- Joins one link of a snake robot to the next and carries the joint's torque.
- Datum: x forward from the mounting face at x = 0; the joint axis runs along y at x = 34.
- Mounting face: four M3 threads on a 20 mm square; two 3 mm dowels at z = ±11.
- Servo horn: face at y = 24.5, 28 mm across; pilot 9.95 × 1.2 mm; eight M2.5 threads on a 22 mm circle.
- Opposite side: flanged bearing, 10 mm outside, 3 wide, flange 11.2 × 0.6 mm. The flange's inner face is at y = −27.
- Three cables, 7 mm wide together, pass through the plane of the mounting face beside the horn, at y = 20 to 24, z = 0. Leave 1.4 mm each side for a lining.
- Motion ±80°. Towards the mounting face, the turning servo and its cables need a 30 mm radius about the joint axis.
- The turning link also carries a collar, 70 mm across, which starts 17.5 mm ahead of the joint axis and turns with the servo. Stay clear of it over the whole motion.
- Load: 5.5 N m about the joint axis at stall.
- Dry rubble; 70 a year.

Both pivots must line up across 49 mm, yet a bent fork is the lightest and quickest form for this number. So the blank is laser-cut from 2.5 mm 5052-H32, which bends without cracking at a radius of 2.5 mm. Both pivot seats are then reamed in one pass after bending.

The seats are 10.02 mm in both arms. One takes the horn's pilot and the other the bearing. The arms are alike, so the bracket can't be fitted the wrong way round.

Each arm is 33 mm wide at its root and narrows to a 14.5 mm radius at the pivot. Two flanges, 10 mm high, stiffen the base. An 11 mm slot runs through each bend, which leaves room for the cables and their lining. At stall each horn screw carries 5.5 / 0.011 / 8 = 63 N. I estimate 130 to 160 MPa beside the slots at the arms' roots, against 193 MPa yield. That needs a load test.

The part in CadQuery (millimetres):

```python
"""Hinge bracket. Both arms are alike; the horn comes to the one at +Y, the idler to the one at -Y.

The origin is 56 behind the brief's: here the mounting face is at x = 56 and the joint axis at x = 90."""

import cadquery as cq

PITCH = 90
FACE_X = 56  # link-to-link face
FACE_SQUARE = 20  # 4 x M3
DOWEL_SPAN = 22
DOWEL_SLIP = 3.1
M3_CLEAR, M25_CLEAR = 3.4, 2.7
HORN_CIRCLE = 22
HORN_HOLES = 8
ARM_T = 2.5
ARM_GAP, ARM_ROOT, ARM_R, ROOT_R = 49, 33, 14.5, 1
ARM_SHOULDER, ARM_WAIST = 68, 77
FLANGE_SPAN, FLANGE_L, FLANGE_H, FLANGE_R = 43, 42, 10, 2
SLOT_W, SLOT_BASE, SLOT_ARM = 11, 14.5, 63.5  # cable slot through each arm's bend: width, centres of its ends
BEARING_D = 10
SEAT_D, SEAT_CHAMFER = 10.02, 0.3  # both arms alike: takes the horn's pilot, or the bearing with retaining compound
ARM_IN = ARM_GAP / 2
ARM_OUT = ARM_GAP / 2 + ARM_T


def corners(a, b):
    return [(i * a / 2, j * b / 2) for i in (1, -1) for j in (1, -1)]


FACE = corners(FACE_SQUARE, FACE_SQUARE)
DOWELS = [(0, DOWEL_SPAN / 2), (0, -DOWEL_SPAN / 2)]


def channel(plane, gap, base, tip, sheet):
    """Section of a sheet bent to a U: the outer face of its base at x = base, its legs ending at x = tip."""
    inner, outer = gap / 2, gap / 2 + sheet
    bend = base + 2 * sheet  # where the legs become straight
    flat = inner - sheet  # half the straight part of the base
    return (
        cq.Workplane(plane)
        .moveTo(tip, outer)
        .lineTo(bend, outer)
        .tangentArcPoint((base, flat), relative=False)
        .lineTo(base, -flat)
        .tangentArcPoint((bend, -outer), relative=False)
        .lineTo(tip, -outer)
        .lineTo(tip, -inner)
        .lineTo(bend, -inner)
        .tangentArcPoint((base + sheet, -flat), relative=False)
        .lineTo(base + sheet, flat)
        .tangentArcPoint((bend, inner), relative=False)
        .lineTo(tip, inner)
        .close()
    )


# The arms' legs start overlong; the side outline trims them
side = (
    cq.Workplane("XZ")
    .moveTo(FACE_X, -ARM_ROOT / 2)
    .lineTo(ARM_SHOULDER, -ARM_ROOT / 2)
    .lineTo(ARM_WAIST, -ARM_R)
    .lineTo(PITCH, -ARM_R)
    .threePointArc((PITCH + ARM_R, 0), (PITCH, ARM_R))
    .lineTo(ARM_WAIST, ARM_R)
    .lineTo(ARM_SHOULDER, ARM_ROOT / 2)
    .lineTo(FACE_X, ARM_ROOT / 2)
    .close()
    .extrude(ARM_OUT, both=True)
)
bracket = (
    channel("XY", ARM_GAP, FACE_X, PITCH + 2 * ARM_R, ARM_T)
    .extrude(ARM_ROOT / 2, both=True)
    .intersect(side)
)

# Two flanges stiffen the base; they run into the arms' roots with a radius
reliefs = (
    cq.Workplane("YZ", origin=(FACE_X, 0, 0))
    .pushPoints(corners(FLANGE_L + FLANGE_H, ARM_ROOT + FLANGE_H))
    .rect(FLANGE_H, FLANGE_H)
    .extrude(FLANGE_H)
    .edges("|X")
    .fillet(ROOT_R)
)
flanges = (
    channel("XZ", FLANGE_SPAN - 2 * ARM_T, FACE_X, FACE_X + FLANGE_H, ARM_T)
    .extrude(FLANGE_L / 2 + ROOT_R, both=True)
    .cut(reliefs)
    .edges("|Z and >X")
    .fillet(FLANGE_R)
)
bracket = bracket.union(flanges)

for y in (1, -1):
    bend_slot = cq.Workplane("XY").box(SLOT_ARM - FACE_X, ARM_OUT - SLOT_BASE, SLOT_W).translate(
        ((FACE_X + SLOT_ARM) / 2, y * (SLOT_BASE + ARM_OUT) / 2, 0)
    )
    slot_end = (
        cq.Workplane("XZ", origin=(SLOT_ARM, y * ARM_IN, 0))
        .circle(SLOT_W / 2)
        .extrude(-y * ARM_T)
    )
    bracket = bracket.cut(bend_slot).cut(slot_end)

base_holes = (
    cq.Workplane("YZ", origin=(FACE_X, 0, 0))
    .pushPoints([(SLOT_BASE, 0), (-SLOT_BASE, 0)])
    .circle(SLOT_W / 2)
    .pushPoints(FACE)
    .circle(M3_CLEAR / 2)
    .pushPoints(DOWELS)
    .circle(DOWEL_SLIP / 2)
    .extrude(ARM_T)
)
horn_holes = (
    cq.Workplane("XZ", origin=(PITCH, 0, 0))
    .polarArray(HORN_CIRCLE / 2, 0, 360, HORN_HOLES)
    .circle(M25_CLEAR / 2)
    .extrude(ARM_OUT, both=True)
)
bracket = bracket.cut(base_holes).cut(horn_holes)

for plane, y in (("ZX", 1), ("XZ", -1)):
    bracket = (
        bracket.copyWorkplane(cq.Workplane(plane, origin=(PITCH, y * ARM_OUT, 0)))
        .pushPoints([(0, 0)])
        .cskHole(SEAT_D, BEARING_D + 2 * SEAT_CHAMFER, 90, depth=ARM_T)
    )

result = bracket
```
